Under the bar that catches a drone's gas cylinder we need a bracket. It backs the bar's two M3 screws, holds the cylinder's lock pin, and lets the hull's tail slide on it.

Zero is the bar's front face, at the underside of the stay that lies on the bracket. The screws come down 18 mm to each side, 9.5 mm behind zero, and there is no room to hold a nut. The lock pin, 5 mm across, stands 12 mm ahead of zero on the centre line; its balls grip 4.5 mm below the stay. It may pull 200 N forward.

Two 5 mm pins on the hull, 18 mm to each side, pass a point 32.5 mm behind and 17.8 mm below zero, square to a wall that leans 7.6° forward. Its inner face is 4.5 mm behind that point, and the pins reach 13 mm in from it, with a 1 mm flange at their root. The wall moves 3.5 mm each way along them. On its centre line, rivets with 9 mm washers stand 3.8 mm inward. 100 a year.

One flat face carries bar and lock pin, another meets the hull's pins, so a bent sheet does it. I cut it by laser from 5052-H32, which bends without cracking, 3.04 mm thick: enough for pressed-in nuts, and thin enough for the lock pin's balls to grip beneath.

The shelf is 50 mm wide and runs 30 mm back. Two 4.2 mm holes take M3 clinch nuts, so nothing has to be held from below. A 14 mm wide tongue reaches forward to the lock pin, with a 5.3 mm hole. Its two sides carry the pull: 200 / (2 x 4.35 x 3.04) = 7.6 MPa.

The leg is bent down by 82.4°, parallel to the leaning wall, with a 4.5 mm inside radius. It is 26 mm long and has two 5.3 mm holes in which the pins slide.

A 12 mm slot splits the leg and runs into the shelf. Without it, the rivets would strike the leg when the wall moves in.

The part in FreeCAD (millimetres):

```python
"""Tail bracket. The origin is the bend's outer corner, 30.1 mm behind the brief's zero and level with it. The shelf runs from there toward -y, which is forward; the forked leg slides on the tail's two guide pins."""

import math
import FreeCAD as App
import Part
from FreeCAD import Vector

SIDES = (1, -1)


def sin(degrees):
    return math.sin(math.radians(degrees))


def cos(degrees):
    return math.cos(math.radians(degrees))


SHEET, PLATE = 1.52, 3.04
CLINCH = {3: (4.2, 6.3, 1.5), 4: (5.4, 7.9, 2)}  # self-clinching nuts: shank, body, height
FLOOR_Z = 356
SEAM_Z = 534
HULL_WALL = 1.6
SEAM = [(38, -420, 12), (148, -138, 40), (281, -72, 18), (281, 122, 18), (144, 186, 40), (72, 312, 40)]  # right half from the nose: x, y, blend
HULL_RINGS = [  # each corner: x, y, z, blend
    [(36, -335, FLOOR_Z, 20), (88, -225, FLOOR_Z, 40), (190, -45, FLOOR_Z, 40), (190, 95, FLOOR_Z, 40), (105, 215, FLOOR_Z, 40), (50, 280, FLOOR_Z, 25)],
    [(54, -430, 385, 16), (123, -261, 381, 36), (286, -50, 386, 30), (286, 100, 386, 30), (122, 240, 388, 36), (62, 312, 386, 30)],
    [(62, -442, 410, 14), (136, -263, 407, 30), (299, -60, 410, 24), (299, 110, 410, 24), (132, 246, 410, 30), (72, 326, 410, 34)],
    [(58, -439, 430, 14), (131, -256, 428, 34), (294, -64, 426, 22), (294, 114, 426, 22), (130, 242, 428, 34), (72, 325, 430, 34)],
    [(55, -436, 444, 14), (133, -236, 444, 44), (286, -68, 440, 18), (286, 118, 440, 18), (129, 226, 444, 40), (73, 324, 444, 34)],
    [(x, y, SEAM_Z, blend) for x, y, blend in SEAM]]
GUIDE_FLANGE_T = 1
GUIDE_FLOAT = 3.5
GUIDE_GAP = GUIDE_FLANGE_T + GUIDE_FLOAT
TANK_Z = 519
TANK_DOME = 85
TANK_TO = 130
BOSS_L = 15
TANK_REAR = TANK_TO + TANK_DOME + BOSS_L
HANDLE_L = 41
HANDLE_T = 12
HANDLE_NOSE = 8
CATCH_Y = TANK_REAR + HANDLE_L + HANDLE_NOSE
BAR_W = 50
BAR_L = 19
BAR_SCREWS = 36
BAR_Z = TANK_Z - HANDLE_T / 2 - 2
TAIL_DROP, TAIL_SCREW_Z, TAIL_BEND_R, TAIL_SLOT, TAIL_EYE = 26, 492.5, 4.5, 12, 5.3
LOCK_Y = CATCH_Y - 12
LOCK_D = 5
LOCK_TONGUE = 14


def facet(rings, band, a, b):
    """The flat side between two rings, from corner a to corner b; a negative corner ~k is corner k on the left."""
    corner = lambda ring, k: Vector(*ring[k][:3]) if k >= 0 else Vector(-ring[~k][0], *ring[~k][1:3])
    p, q, top = corner(rings[band], a), corner(rings[band], b), corner(rings[band + 1], a)
    level = Vector(q.x - p.x, q.y - p.y, 0).normalize()
    outward = level.cross(top - p).normalize()
    return App.Placement(p, App.Rotation(level, outward.cross(level), outward, "ZXY"))


def on_facet(plane, z, x):
    """A frame on a facet at height z and at x: x level, y uphill, z outward."""
    level = plane.Rotation.multVec(Vector(1, 0, 0))
    uphill = plane.Rotation.multVec(Vector(0, 1, 0))
    p = plane.Base + uphill * ((z - plane.Base.z) / uphill.z)
    p = p + level * ((x - p.x) / level.x)
    return App.Placement(p, plane.Rotation)


TAIL = facet(HULL_RINGS, 4, 5, ~5)
TAIL_OUT = TAIL.Rotation.multVec(Vector(0, 0, 1))
TAIL_SCREWS = [on_facet(TAIL, TAIL_SCREW_Z, x=s * BAR_SCREWS / 2) for s in SIDES]
BAR_HOLES = [(s * BAR_SCREWS / 2, BAR_L / 2) for s in SIDES]
TAIL_LEAN = math.degrees(math.asin(TAIL_OUT.z))
TAIL_INNER = App.Placement(TAIL.Base - TAIL_OUT * (HULL_WALL + GUIDE_GAP), TAIL.Rotation)
TAIL_CORNER = on_facet(TAIL_INNER, BAR_Z - SHEET, x=0).Base  # the bracket's outer corner
TAIL_SHELF = TAIL_CORNER.y - CATCH_Y
TAIL_PIN_DROP = (TAIL_CORNER - TAIL_SCREWS[0].Base).dot(TAIL.Rotation.multVec(Vector(0, 1, 0)))


def lock_tongue():
    r = LOCK_TONGUE / 2
    y = LOCK_Y - TAIL_CORNER.y
    root = -TAIL_SHELF
    outline = Part.Wire([
        Part.Arc(Vector(-r, y, 0), Vector(0, y - r, 0), Vector(r, y, 0)).toShape(),
        Part.makeLine(Vector(r, y, 0), Vector(r, root, 0)),
        Part.makeLine(Vector(r, root, 0), Vector(-r, root, 0)),
        Part.makeLine(Vector(-r, root, 0), Vector(-r, y, 0))])
    tongue = Part.Face(outline).extrude(Vector(0, 0, -PLATE))
    return tongue.cut(Part.makeCylinder(LOCK_D / 2 + 0.15, 3 * PLATE, Vector(0, y, -2 * PLATE)))


def bent_plate():
    turn = 90 - TAIL_LEAN
    outer_r = TAIL_BEND_R + PLATE
    centre = Vector(-BAR_W / 2, -outer_r * math.tan(math.radians(turn / 2)), -outer_r)

    def bend(radius):
        """Start, middle and end of the bend at a radius, from the shelf to the leg."""
        return [centre + Vector(0, sin(a), cos(a)) * radius for a in (0, turn / 2, turn)]

    outer, inner = bend(outer_r), bend(TAIL_BEND_R)
    shelf_top = Vector(-BAR_W / 2, -TAIL_SHELF, 0)
    shelf_under = Vector(-BAR_W / 2, -TAIL_SHELF, -PLATE)
    leg_outer = Vector(-BAR_W / 2, TAIL_DROP * sin(TAIL_LEAN), -TAIL_DROP * cos(TAIL_LEAN))
    leg_inner = leg_outer - Vector(0, cos(TAIL_LEAN), sin(TAIL_LEAN)) * PLATE
    profile = Part.Wire([
        Part.makeLine(shelf_top, outer[0]),
        Part.Arc(*outer).toShape(),
        Part.makeLine(outer[2], leg_outer),
        Part.makeLine(leg_outer, leg_inner),
        Part.makeLine(leg_inner, inner[2]),
        Part.Arc(*reversed(inner)).toShape(),
        Part.makeLine(inner[0], shelf_under),
        Part.makeLine(shelf_under, shelf_top)])
    return Part.Face(profile).extrude(Vector(BAR_W, 0, 0))


wall = App.Placement(Vector(0, 0, 0), TAIL.Rotation)
bracket = bent_plate().fuse(lock_tongue()).removeSplitter()

# room for the rivets on the hull's wall
bracket = bracket.cut(Part.makeBox(TAIL_SLOT, 2 * TAIL_SLOT, 3 * TAIL_DROP, Vector(-TAIL_SLOT / 2, -TAIL_SLOT, -1.5 * TAIL_DROP)))
for x, y in BAR_HOLES:
    bracket = bracket.cut(Part.makeCylinder(CLINCH[3][0] / 2, 3 * PLATE, Vector(x, y - TAIL_SHELF, -1.5 * PLATE)))
for x, _ in BAR_HOLES:
    start = wall.multVec(Vector(x, -TAIL_PIN_DROP, -1.5 * PLATE))
    bracket = bracket.cut(Part.makeCylinder(TAIL_EYE / 2, 3 * PLATE, start, TAIL_OUT))

result = bracket.removeSplitter()
Part.show(result)
```
